A side pod on a field robot holds an 88 kg battery, and this part closes the pod's rear end and helps its floor carry that weight, with jolts of three times gravity. Taking x outward from the machine's centre plane and z up from the soil, the pod has a 3 mm aluminium floor with its underside at z = 655 and a 3 mm back with its outer face at x = 740, bolted to the frame; the battery's centre is at x = 898. A removable 2 mm cover slides on from outside, with its outer surface through (1,095, 655), (1,095, 910), (995, 1,045), (860, 1,045) and (766, 1,162), where it ends 2 mm short of a body side that slopes inward from (790, 1,035) to (700, 1,475). Mud and wash water reach it; 40 a year.

A flat plate does both jobs. It shuts the end, and as a web between floor and back it stops the floor from hanging like a shelf.

The battery's centre is 158 mm from the back. At three times gravity that is 2.6 kN × 0.158 m = 410 N m, half of it for this end. A plate 3 mm thick and 377 mm high along the back sees about 3 MPa, so strength does not set the thickness. I choose 3 mm aluminium 5052-H32 because it welds evenly to the 3 mm floor and back.

The outline is laser cut, with no folds. Along the cover's upright face the edge stays 2.5 mm inside the outer surface: 2 mm for the sheet and 0.5 mm of play, so the cover slides over it. At the top a narrow horn follows the cover up to the sloping body side and fills the gap there. The inner corner stops 3 mm under the body side's lower edge. Powder coating follows welding.

The model, in CadQuery:

```python
"""Pod end."""

import cadquery as cq

skin = 2
deck_z = 1475
skirt_z = 1035
deck_half = 700
skirt_half = 790
pod_x = 1095
pod_low = 655
pod_knee = 910
pod_top = 1045
pod_shelf = (995, 860)
pod_root_z = 1162
pod_back = 740
pod_sheet = 3


def side_x(z):
    """Half the body's width at height z."""
    return skirt_half - (z - skirt_z) * (skirt_half - deck_half) / (deck_z - skirt_z)


pod_section = [(side_x(pod_root_z) + 2, pod_root_z), (pod_shelf[1], pod_top), (pod_shelf[0], pod_top), (pod_x, pod_knee), (pod_x, pod_low)]

(x0, z0), gap = pod_section[0], skin + 0.5
edge = [(pod_back, pod_low), (pod_x - gap, pod_low), (pod_x - gap, pod_knee - 1), (pod_shelf[0] - 1.5, pod_top - gap), (pod_shelf[1] - 1.5, pod_top - gap),
        (x0 + 2, z0 - 7), (side_x(z0 - 12) + 1, z0 - 12), (skirt_half + 2, skirt_z - 3), (pod_back, skirt_z - 3)]
end = cq.Workplane("XZ").polyline(edge).close().extrude(pod_sheet / 2, both=True)

result = end
```
